Behind its turret a welding robot carries a wire spool, 16 kg when full. Your piece holds it. Datum: the foremost of three M8 threads in the turret's upright face. The others lie 28 and 56 mm behind it, level.

- Spool spindle: 322 mm behind and 143 mm above, held by an M12 screw. The spool's middle hangs 64 mm off your piece, on the turret's side.
- Wire guide bracket: two M6 screws, 418 mm behind, 1 and 21 mm above.
- A 40 × 30 mm steel tube lies along the other side, 30 mm upright, centred on the M8 line from 16 mm ahead to 397 mm behind. It becomes one piece with yours and takes the sway between turret and spool. Three 15 mm holes through it let the M8 screws in, heads and all, to bear on your piece.

When the turret starts or stops hard, the spool pushes sideways with 200 N. Spatter and dust. 2,000 a year.

All the holes lie in one plane, so a flat plate joins them: a strip as high as the tube along the M8 line, rising behind to a rounded peak round the spindle.

The tube stiffens the strip, which leaves the peak to stand by itself. Its foot is 230 mm wide, but the tube ends 35 mm short of the rear edge and backs only 195 mm. Side push and hanging weight bend it there with 200 × 128 + 160 × 64 = 35,800 N mm, only 11 MPa in a 10 mm plate 195 mm wide. Strength would allow less, but 10 mm gives the guide's M6 screws a full thread without nuts.

S355 welds well to the tube. The plate is laser cut, then drilled and tapped. The M8 holes are 9 mm and the spindle's is 13.5 mm. Wide radii of 40 mm at the foot of the peak and 33 mm at its top keep the outline free of sharp corners.

The model, in FreeCAD:

```python
"""Spool arm. X runs forward and Y up; the datum, the foremost M8 hole, lies at (12, 343). Z = 0 is the tube's side, Z = 10 the turret's."""

import math
import FreeCAD as App
import Part
from FreeCAD import Vector


def rounded(*corners):
    """The closed wire of a polygon with corner radii, from (u, v, r) corners."""
    points = [Vector(u, v, 0) for u, v, r in corners]
    arcs = []
    for k, (u, v, r) in enumerate(corners):
        corner = points[k]
        back = (points[k - 1] - corner).normalize()
        ahead = (points[(k + 1) % len(points)] - corner).normalize()
        half = back.getAngle(ahead) / 2
        inward = (back + ahead).normalize()
        reach = r / math.tan(half)
        arcs.append((corner + back * reach, corner + inward * (r / math.sin(half) - r), corner + ahead * reach))
    edges = []
    for arc, following in zip(arcs, arcs[1:] + arcs[:1]):
        edges.append(Part.Arc(*arc).toShape())
        edges.append(Part.LineSegment(arc[2], following[0]).toShape())
    return Part.Wire(edges)


CLEAR = {3: 3.4, 4: 4.5, 5: 5.5, 6: 6.6, 8: 9, 10: 11, 12: 13.5, 16: 18}
SPOOL_BEAM = dict(wide=40, high=30, wall=4, corner=6, level=343, rear=-385, front=28)  # EN 10210 hollow section
SPOOL_ARM_SCREWS = [(u, SPOOL_BEAM["level"]) for u in (-44, -16, 12)]
SPOOL_AT = (-310, 486)
SPOOL_ARM = 10
CONDUIT_X, CONDUIT_LEVEL = -430, 354  # the wire leaves the spool's underside rearward
CONDUIT_SCREWS = [(CONDUIT_X + 24, CONDUIT_LEVEL + z) for z in (-10, 10)]


def drill(points, d):
    """Cutters for holes right through the arm."""
    return [Part.makeCylinder(d / 2, SPOOL_ARM + 2, Vector(u, v, -1)) for u, v in points]


(x, z), far, level = SPOOL_AT, CONDUIT_X + 10, CONDUIT_LEVEL
near = SPOOL_BEAM["front"]
low = SPOOL_BEAM["level"] - SPOOL_BEAM["high"] / 2
high = SPOOL_BEAM["level"] + SPOOL_BEAM["high"] / 2

outline = rounded((near, low, 2), (near, high, 2), (-190, high, 40), (x, z + 62, 33), (far, level + 30, 10), (far, low, 6))
arm = Part.Face(outline).extrude(Vector(0, 0, SPOOL_ARM))

holes = drill([SPOOL_AT], CLEAR[12])
holes += drill(SPOOL_ARM_SCREWS, CLEAR[8])
holes += drill(CONDUIT_SCREWS, 6)  # tapped M6
arm = arm.cut(Part.makeCompound(holes))

result = arm
Part.show(result)
```
